- One of two shells that close on each other to form the forked lever of a hand cable puller. This one also anchors a spring and a stop.
- Datum: drum axle, x toward the grip, z = 0 where the shells meet.
- Turns on a 12 mm sleeve at x = 0. The drum inside reaches z = 20.5 and a radius of 44.5 mm; the frame's side is at z = 25.
- At x = 72 an M8 bolt clamps the shell on a sleeve that ends at z = 21.2. The pawl that drives the drum turns on this sleeve; its thrust on it points toward the grip, about 28° from x.
- A 1 mm spring hook pulls at (138, 4). A pawl rests on a 4 mm pin at (56.5, −0.8).
- A soft grip, bore 22.4 narrowing to 21.4 mm, covers x = 334 to 425; its inner pip catches at x = 365.
- This shell's share at x = 381 is 445 N. It must carry that without yield, yet fold before 700 N to spare the cable.
- 100,000 a year, outdoors.

This part has to be strong enough and no stronger, so I use S355 strip, pressed, left soft and zinc plated against the weather. Between the sleeve's end at 21.2 and the frame at 25 there is room for 3.5 mm of plate with 0.3 mm of play.

The fork plate is 27 mm deep. At the 8.4 mm bolt hole its modulus is 412 mm³, so 445 N at 309 mm gives 333 MPa in bending. The pawl's thrust adds a pull along the plate: 445 × 381 / 72 = 2355 N across it brings about 4430 N along it, or 68 MPa on the 65 mm² beside the hole. Together that is 401 MPa, 13% over the 355 MPa that S355 guarantees, so a coil at that floor would yield in use. Fully plastic, with this pull, such a coil folds at about 565 N; one that yields above about 440 MPa would miss the 700 N limit, and S355 sets no upper bound. Strip varies in thickness too, and a thin coil is weaker in proportion. So I have each coil measured and pull-tested, and only those pressed whose yield times thickness lies between 1420 and 1520 N/mm, which is 406 to 434 MPa at 3.5 mm. The part then carries the 445 N and folds at about 690 N at most. Many S355 coils fall outside this range, so the strip costs more.

From x = 111 to 177 the plate slopes down to a shallow channel, 25 mm wide and 8 mm high, whose turned edges stop 0.1 mm short of the middle. Two sunk ribs lie between three rivet holes. The end is rolled to a half round of 23 mm diameter, so that the grip sits tight, with a 5 mm hole for its pip. Two 4 mm holes take the spring hook and the stop pin.

The model, in FreeCAD:

```python
"""Far lever half."""

from math import cos, radians, sin
import FreeCAD as App
import Part
from FreeCAD import Vector


def polar(r, angle, x=0, y=0):
    return x + r * cos(radians(angle)), y + r * sin(radians(angle))


BOLT_HOLE = 8.4
JOURNAL_HOLE = 12.3
LEVER_T = 3.5  # S355, only from coils whose measured yield times thickness is 1420 to 1520 N/mm
FORK_W = 27
FORK_OUT = 24.7
PAWL_X = 72
LEVER_END = 425
CHANNEL_W, CHANNEL_H, CHANNEL_R, ROUND_D, LEVER_SEAM = 25, 8, 6.5, 23, 0.2
FLANGE_RUN, FORK_RUN, FORK_BLEND, ROUND_RUN = (89, 111), (111, 177), 16, (329, 341)
LEVER_RIVET_HOLE = 3.7
LEVER_RIVET_XS = (180, 251, 322)
RIB_XS, RIB_L, RIB_R, RIB_DEPTH = (215.5, 286.5), 32, 5.8, 1.6
SPRING_EYE_AT = (138, -4)
SPRING_EYE = 4
STOP_PIN_AT = (56.5, 0.8)
PIP_X = 365
PIP_HOLE = 5
SPRING_PIN = 4
FAR_HOLES = [((x, -y), d) for (x, y), d in ((SPRING_EYE_AT, SPRING_EYE), (STOP_PIN_AT, SPRING_PIN))]  # the far half lies turned over


def eased(x, run):
    """Goes smoothly from 0 to 1 over the run."""
    f = min(max((x - run[0]) / (run[1] - run[0]), 0), 1)
    return f * f * (3 - 2 * f)


def lever_top(x):
    """Height of a lever half's outer face: level, a blended slope down from the fork, level again."""
    def ramp(u):
        return max(u - FORK_BLEND / 2, 0) if not 0 < u < FORK_BLEND else u * u / (2 * FORK_BLEND)
    slope = (FORK_OUT - CHANNEL_H) / (FORK_RUN[1] - FORK_RUN[0] - FORK_BLEND)
    return FORK_OUT - slope * (ramp(x - FORK_RUN[0]) - ramp(x - FORK_RUN[1] + FORK_BLEND)) + eased(x, ROUND_RUN) * (ROUND_D / 2 - CHANNEL_H)


def lever_face(x, depth):
    """Eight (y, z) points across the lever at x, depth under its outer face: flange, shoulder, web, shoulder, flange."""
    flanged, rolled = eased(x, FLANGE_RUN), eased(x, ROUND_RUN)
    leg, web = (size + (0.5 - size) * rolled for size in (CHANNEL_H - CHANNEL_R, CHANNEL_W / 2 - CHANNEL_R))
    width = FORK_W + (CHANNEL_W - FORK_W) * flanged + (ROUND_D - CHANNEL_W) * rolled
    turn, top = 90 * flanged, lever_top(x)
    shoulder = width / 2 - web - leg * cos(radians(turn))
    if turn:
        r = shoulder / sin(radians(turn))
        half = [polar(r - depth, 90 - turn * f, web, top - r) for f in (0, 0.5, 1)]
    else:
        half = [(web + shoulder * f, top - depth) for f in (0, 0.5, 1)]
    half.append(polar(leg - flanged * LEVER_SEAM / 2, -turn, *half[-1]))
    return [(-y, z) for y, z in half[::-1]] + half


def draw_face(points, flat):
    """Edges from the first point of a lever face to its last."""
    def bend(a, b, c):
        return Part.makeLine(a, c) if flat else Part.Arc(a, b, c).toShape()
    return [
        Part.makeLine(points[0], points[1]),
        bend(*points[1:4]),
        Part.makeLine(points[3], points[4]),
        bend(*points[4:7]),
        Part.makeLine(points[6], points[7]),
    ]


def lever_section(x):
    outer, inner = lever_face(x, 0), lever_face(x, LEVER_T)[::-1]
    flat = eased(x, FLANGE_RUN) == 0
    rims = []
    for a, b in ((outer[-1], inner[0]), (outer[0], inner[-1])):
        # the rim is cut from above and from the side
        rims.append((a[0] * 0.9 + (a[0] + b[0]) * 0.05, b[1] * 0.9 + (a[1] + b[1]) * 0.05))
    outer, inner, rims = ([Vector(x, y, z) for y, z in points] for points in (outer, inner, rims))
    edges = draw_face(outer, flat)
    edges += [Part.makeLine(outer[-1], rims[0]), Part.makeLine(rims[0], inner[0])]
    edges += draw_face(inner, flat)
    edges += [Part.makeLine(inner[-1], rims[1]), Part.makeLine(rims[1], outer[0])]
    return Part.Wire(edges)


def along_lever(section):
    """One loft for each stretch of the lever."""
    ends = [-FORK_W / 2, *FLANGE_RUN, FORK_RUN[1], *ROUND_RUN, LEVER_END]
    lofts = []
    for a, b, steps in zip(ends, ends[1:], (1, 6, 16, 1, 5, 1)):
        sections = [section(a + (b - a) * k / steps) for k in range(steps + 1)]
        lofts.append(Part.makeLoft(sections, True, False, False, 8))
    return lofts[0].multiFuse(lofts[1:]).removeSplitter()


def lever_ribs(depth):
    """The two sunk ribs, as seen from depth under the outer face."""
    r, end = RIB_R + depth, RIB_L / 2
    z = CHANNEL_H - RIB_DEPTH + RIB_R
    ribs = []
    for x in RIB_XS:
        points = [
            (-end - r, 0), polar(r, 225, -end), (-end, -r),
            (end, -r), polar(r, 315, end), (end + r, 0),
        ]
        p = [Vector(x + u, v, z) for u, v in points]
        profile = Part.Wire([
            Part.Arc(p[0], p[1], p[2]).toShape(),
            Part.makeLine(p[2], p[3]),
            Part.Arc(p[3], p[4], p[5]).toShape(),
            Part.makeLine(p[5], p[0]),
        ])
        ribs.append(Part.Face(profile).revolve(Vector(x, 0, z), Vector(1, 0, 0), 360))
    return ribs[0].fuse(ribs[1])


def holes(points, d):
    return [Part.makeCylinder(d / 2, 2 * FORK_OUT, Vector(x, y, 0)) for x, y in points]


above_web = Part.makeBox(
    2 * LEVER_END, FORK_W, FORK_OUT, Vector(-LEVER_END, -FORK_W / 2, CHANNEL_H - LEVER_T / 2)
)

half = along_lever(lever_section)
half = half.fuse(lever_ribs(LEVER_T).cut(above_web))
half = half.cut(lever_ribs(0)).removeSplitter()
corners = [
    e for e in half.Edges
    if e.BoundBox.XMax < -FORK_W / 2 + 0.01 and e.BoundBox.YLength < 0.01
]
half = half.makeFillet(6, corners)
for xs, d in (([0], JOURNAL_HOLE), ([PAWL_X], BOLT_HOLE), (LEVER_RIVET_XS, LEVER_RIVET_HOLE), ([PIP_X], PIP_HOLE)):
    for hole in holes([(x, 0) for x in xs], d):
        half = half.cut(hole)
for at, d in FAR_HOLES:
    for hole in holes([at], d):
        half = half.cut(hole)

result = half
Part.show(result)
```
